An upright wall divides a rectifier from the controller in a telecom supply hung by its front end, and stiffens the 1 mm floor (top at z 1) and cover (underside at z 43); 2,000 are needed a year. With x 0 at the rectifier's side, y from the chassis' rear and z from its underside, both sheets have 3.3 mm holes, countersunk to 4.6, at y 143/206/269/332, and M3 floor screws come up at x -7.5, y 12/78. Two 1.5 mm claws, at z 5.75/37.75 and ending at y 324, reach 1.9 mm past x 0 and may carry 100 N; the controller's wall slides by at x -3.8 from y 156 forward, copper bars 16 x 3 mm cross at y 60, z 18 and y 42, z 32 (undersides), a cable crosses low near y 28, and the rear panel's top flange reaches y 12.

Four tabs on each long edge are peened into floor and cover, which turns three thin sheets into one stiff box. The wall is 1 mm galvanised steel, punched and folded, and runs from y 6 to 341, so it also supports the floor behind the bays. Two feet with M3 collars fix it there.

The claws hook into two openings of 8.7 x 3 mm. A 100 N pull shared by both gives 50 N / (1.5 x 1 mm) = 33 MPa of bearing pressure, which mild steel bears easily.

A rib embossed 2.4 mm toward the controller guides it with 0.4 mm of play and keeps it off the claws, which stand 0.9 mm out of that face.

The wall steps down under the copper bars and leaves 2.5 mm to them. The steps are open at the top, so the bars can be laid in after the wall is staked. An arch 20 mm long lets the cable through.

The part in FreeCAD (millimetres):

```python
"""End partition. The chassis' spine: it runs on to the rear panel, and its rib guides the controller."""

import math

import FreeCAD as App
import Part
from FreeCAD import Vector

SIDES = (1, -1)
SHEET, BEND_R, RELIEF = 1, 1, 1
CORNER = BEND_R + SHEET
COLLAR_H = 1  # all that 1 mm sheet gives: about four turns of M3, which strip at about twice the screw's preload
CLEAR = {2.2: 2.4, 2.5: 2.7, 3: 3.3, 4: 4.3, 5: 5.5}
FLAT_HEAD = {3: 4.6, 4: 6.6}
WIDTH = 444
HEIGHT = 44
MID, ROOF, WALL_X = HEIGHT / 2, HEIGHT - SHEET, WIDTH / 2 - SHEET
TAB_W = 16
WALL_RIB_W = 4
WALL_RIB_H = 1.5
PANEL_FLANGE_L = 12
BAY_W, BAY_Y = 107.4, 86
PARTITION_RIB_Y, PARTITION_RIB_H = (95, 333), 1.4  # the rib of another wall, between the two rectifiers; this wall's own is GUIDE_RIB
BAY_X = [WALL_X - SHEET - WALL_RIB_H - BAY_W / 2 - k * (BAY_W + SHEET + PARTITION_RIB_H) for k in (0, 1)]
PARTITION_X = [x - BAY_W / 2 for x in BAY_X]
PARTITION_Y = (72, 341)
PARTITION_TAB_Y = [143 + 63 * k for k in range(4)]
PARTITION_TAB_L = 2.5  # 2.7 over the corners in a 3.3 hole, and 2.9 in 3.2 if powder gets on both
STAKE_W = 2  # the width of a peened tab's head
FOOT_L, FOOT_SCREW_X, FOOT_Y, REAR_FOOT_Y = 12, -7.5, 78, 12
ARCH_END, ARCH_Z, COLLECTOR_GAP = 38, 15, 2.5  # in the end partition
HANDLE_Z = (5.8, 35.7)
CLAW_Y = (230, 238)
CLAW_PLAY = 0.7
LATCH_T = 1.5
LATCH_PLAY = 0.3
CLAW_Z = [z - s * (LATCH_PLAY + LATCH_T / 2) for z, s in zip(HANDLE_Z, SIDES)]
CONTROL_X = (-76, -2.5)
CONTROL_Y = 156
GUIDE_PLAY = 0.4
GUIDE_RIB_Y, GUIDE_RIB_H = (CONTROL_Y, PARTITION_RIB_Y[1]), PARTITION_X[1] - SHEET - CONTROL_X[1] - GUIDE_PLAY
BAR_T = 3
COLLECTOR_W = 16
NEGATIVE_Z, POSITIVE_Z = 15, 29
NEGATIVE_Y, POSITIVE_Y = 60, 42


def span(middle, size):
    return middle - size / 2, middle + size / 2


def patch(ys, zs):
    """A rectangle of the wall's sheet, whose +x face lies at x = 0."""
    return Part.makeBox(SHEET, ys[1] - ys[0], zs[1] - zs[0], Vector(-SHEET, ys[0], zs[0]))


def folded_foot(y):
    """A foot with its bend, up to the wall's edge above the reliefs."""
    start = y - FOOT_L / 2
    top = SHEET + CORNER + RELIEF
    bend_x, bend_z = -CORNER, SHEET + CORNER
    slant = math.sqrt(0.5)

    def at(x, z):
        return Vector(x, start, z)

    def bend(r):
        return at(bend_x + r * slant, bend_z - r * slant)

    section = Part.Wire([
        Part.LineSegment(at(0, top), at(0, bend_z)).toShape(),
        Part.Arc(at(0, bend_z), bend(CORNER), at(bend_x, SHEET)).toShape(),
        Part.LineSegment(at(bend_x, SHEET), at(-FOOT_L, SHEET)).toShape(),
        Part.LineSegment(at(-FOOT_L, SHEET), at(-FOOT_L, 2 * SHEET)).toShape(),
        Part.LineSegment(at(-FOOT_L, 2 * SHEET), at(bend_x, 2 * SHEET)).toShape(),
        Part.Arc(at(bend_x, 2 * SHEET), bend(BEND_R), at(-SHEET, bend_z)).toShape(),
        Part.LineSegment(at(-SHEET, bend_z), at(-SHEET, top)).toShape(),
        Part.LineSegment(at(-SHEET, top), at(0, top)).toShape(),
    ])
    return Part.Face(section).extrude(Vector(0, FOOT_L, 0))


def rib_block(x, ys, high):
    """A block with 45 degree flanks that rises from x toward -x."""
    zs = span(MID, WALL_RIB_W + 2 * high)
    wires = []
    for inset in (0, high):
        y0, y1 = ys[0] + inset, ys[1] - inset
        z0, z1 = zs[0] + inset, zs[1] - inset
        corners = [Vector(x - inset, y, z) for y, z in ((y0, z0), (y1, z0), (y1, z1), (y0, z1))]
        wires.append(Part.makePolygon(corners + corners[:1]))
    return Part.makeLoft(wires, True, True)


feet = [FOOT_Y, REAR_FOOT_Y]
skin, front, rear = SHEET / 2, PARTITION_Y[1], min(feet) - FOOT_L / 2

wall = patch((rear, front), (SHEET, ROOF))
wall = wall.multiFuse([patch(span(y, PARTITION_TAB_L), (0, HEIGHT)) for y in PARTITION_TAB_Y]).removeSplitter()

openings = [patch(span(y, FOOT_L + 2 * RELIEF), (0, SHEET + CORNER + RELIEF)) for y in feet]
# an arch over the System link, and steps under both collectors and the rear panel's flange
openings.append(patch((rear + FOOT_L, ARCH_END), (0, ARCH_Z)))
for y, z in ((NEGATIVE_Y, NEGATIVE_Z), (POSITIVE_Y, POSITIVE_Z)):
    openings.append(patch(span(y, COLLECTOR_W + 2 * COLLECTOR_GAP), (z + BAR_T - COLLECTOR_GAP, ROOF)))
openings.append(patch((rear, PANEL_FLANGE_L + RELIEF), (ROOF - CORNER, ROOF)))
for z in CLAW_Z:
    openings.append(patch((BAY_Y + CLAW_Y[0], BAY_Y + CLAW_Y[1] + CLAW_PLAY), span(SHEET + z, 2 * LATCH_T)))
for opening in openings:
    wall = wall.cut(opening)

wall = wall.multiFuse([folded_foot(y) for y in feet]).removeSplitter()

# Drawn and tapped collars
for y in feet:
    base = Vector(FOOT_SCREW_X, y, SHEET)
    wall = wall.fuse(Part.makeCylinder((3 + SHEET) / 2, SHEET + COLLAR_H, base))
    wall = wall.cut(Part.makeCylinder(3 / 2, SHEET + COLLAR_H, base))

# Embossed toward -x
wall = wall.fuse(rib_block(-SHEET, GUIDE_RIB_Y, GUIDE_RIB_H))
wall = wall.cut(rib_block(0, GUIDE_RIB_Y, GUIDE_RIB_H))

head = Part.makeCone(FLAT_HEAD[3] / 2, CLEAR[3] / 2, (FLAT_HEAD[3] - CLEAR[3]) / 2)
head = head.common(Part.makeBox(STAKE_W, TAB_W, TAB_W, Vector(-STAKE_W / 2, -TAB_W / 2, -TAB_W / 2)))
heads = []
for y in PARTITION_TAB_Y:
    for z, turn in ((0, 0), (HEIGHT, 180)):
        place = App.Placement(Vector(-skin, y, z), App.Rotation(Vector(0, 1, 0), turn))
        heads.append(head.transformed(place.toMatrix()))

result = wall.multiFuse(heads).removeSplitter()
Part.show(result)
```
